- This small post joins a slider below a wafer carrier to the arm of a spacer flag above it.
- Datum: the top of the slider's guide plate is z 0; the post's axis is x 0 with the flag in; x points outward.
- The slider's top is flush with z 0. It is 5 mm wide, in a guide slot 5.15 mm wide, and has an M2.5 thread on the post's axis. The slider is CuAl10 bronze, the guide 304.
- The arm's underside must lie at z 6.5. One M2.5 screw comes down through the arm and the post into the slider.
- Motion: 6.5 mm outward, inside a window in the carrier from x −4 to 10.5, 12 mm wide.
- Load: should the wafers grip the flag, its actuator pulls with up to 32 N, acting at z 10.5.
- 75 are needed each year, for vacuum, without grease, beside a heater of up to 550 °C.

One screw can clamp arm, post and slider together if the post is a plain sleeve, so I turn it from CuAl10 bronze bar and part it off at 6.5 mm, the arm's height. The 2.9 mm bore clears the M2.5 screw and runs right through, and its air leaves along the screw's thread.

The outside diameter has two limits. It must be wider than the 5.15 mm slot, so that the foot rides on the guide and keeps the slider from dropping through. And it must stay under 8 mm, or the window would stop it before the travel ends. At 7 mm it laps the guide by 0.9 mm on each side and keeps 0.5 mm from the window at both ends.

A 4.5 mm neck runs from 4 to 5.5 mm up. It is the weakest section: 32 N × 6.5 mm / 7.4 mm³ = 28 MPa, which the bronze bears.

The foot decides the material. The guide is 304, and without grease in a vacuum a post of 304 would gall on it, so the post is of the same bronze as the slider.

CAD program (OpenSCAD, mm):

```openscad
// Flag post. Carries the arm through the frame's window; its foot rides on the guide.
// CuAl10 bronze: the guide is 304, on which a foot of 304 would gall.

$fn = 96;

eps = 0.01;
clear_2_5 = 2.9;
flag_arm_h = 6.5;
flag_post_d = 7;
flag_neck_d = 4.5;
flag_neck = [4, 5.5];

// A ring about z, from z0 to z1.
module ring(inside, outside, z0, z1) {
    translate([0, 0, z0])
        difference() {
            cylinder(d = outside, h = z1 - z0);
            translate([0, 0, -eps])
                cylinder(d = inside, h = z1 - z0 + 2 * eps);
        }
}

difference() {
    ring(clear_2_5, flag_post_d, 0, flag_arm_h);
    ring(flag_neck_d, flag_post_d + 1, flag_neck[0], flag_neck[1]);
}
```
